The visible front of a wall charger, and its shield against knocks and scratches outdoors. Datum: centre of the box behind it, y up, mm.
- It lies flat on the box's front. It must hide the box (193 x 243) and the cable glands, which reach down to y -150.
- Two mounting flanges, 176 wide, are welded behind it: y 121.5 to 139.5 and y -123 to -141. An M4 earth stud is welded at (0, -158). None may show.
- A lamp with a 19 mm bezel at (0, 76.5) and a key switch with a 23 mm bezel at (0, -90.5) come through. The lamp's bezel rises 2.7 above the box and must stand proud.
- At most 350 wide, 370 high and 1.5 kg.
- Impact 5 J; people touch its edges.
- 4,000 a year.

Stainless 304 takes knocks, takes welded flanges and stud, and doesn't rust where the paint is scratched. At 2 mm the plate weighs 84,800 mm2 x 2 x 7.93e-6 = 1.35 kg; 3 mm would weigh 2 kg and bury the lamp's bezel.

The outline is 300 x 330 and is set 11 mm low, so that it reaches y -176, past the glands and the stud. It narrows downward by 8 degrees a side, with 50 mm corners and a curved lower edge. It is still wider than the flanges where they sit.

The holes are 21 and 25 across, 1 mm clear round each bezel, so the plate can shift a little without touching lamp or switch.

It is laser cut, since the outline is free and no press tool is needed. All edges, holes included, are brushed to R0.4: they are safe to touch, and powder coat doesn't thin out on them.

CAD program (build123d, mm):

```python
"""Faceplate."""

from math import radians, tan
from build123d import *

SHEET = 2
EDGE_R = 0.4  # the cut edges are brushed round
PLATE_W, PLATE_H, PLATE_R, PLATE_TAPER, PLATE_SAG, PLATE_Y = 300, 330, 50, 8, 16.5, -11
LAMP_Y = 76.5
LAMP_BEZEL = 19
SWITCH_Y = -90.5
SWITCH_BEZEL = 23
BEZEL_GAP = 1


def plate_outline():
    top = PLATE_W / 2 - PLATE_R + PLATE_R / tan(radians(45 - PLATE_TAPER / 2))
    foot = top - (PLATE_H - PLATE_SAG) * tan(radians(PLATE_TAPER))
    high, low = PLATE_Y + PLATE_H / 2, PLATE_Y - PLATE_H / 2
    with BuildSketch() as face:
        with BuildLine():
            Polyline((foot, low + PLATE_SAG), (top, high), (-top, high), (-foot, low + PLATE_SAG))
            ThreePointArc((-foot, low + PLATE_SAG), (0, low), (foot, low + PLATE_SAG))
        make_face()
        fillet(face.vertices(), PLATE_R)
        for y, bezel in ((LAMP_Y, LAMP_BEZEL), (SWITCH_Y, SWITCH_BEZEL)):
            with Locations((0, y)):
                Circle(bezel / 2 + BEZEL_GAP, mode=Mode.SUBTRACT)
    return face.sketch


with BuildPart() as plate:
    extrude(plate_outline(), amount=SHEET, dir=(0, 0, 1))
    fillet(plate.edges().filter_by(Plane.XY), EDGE_R)

result = plate.part
```
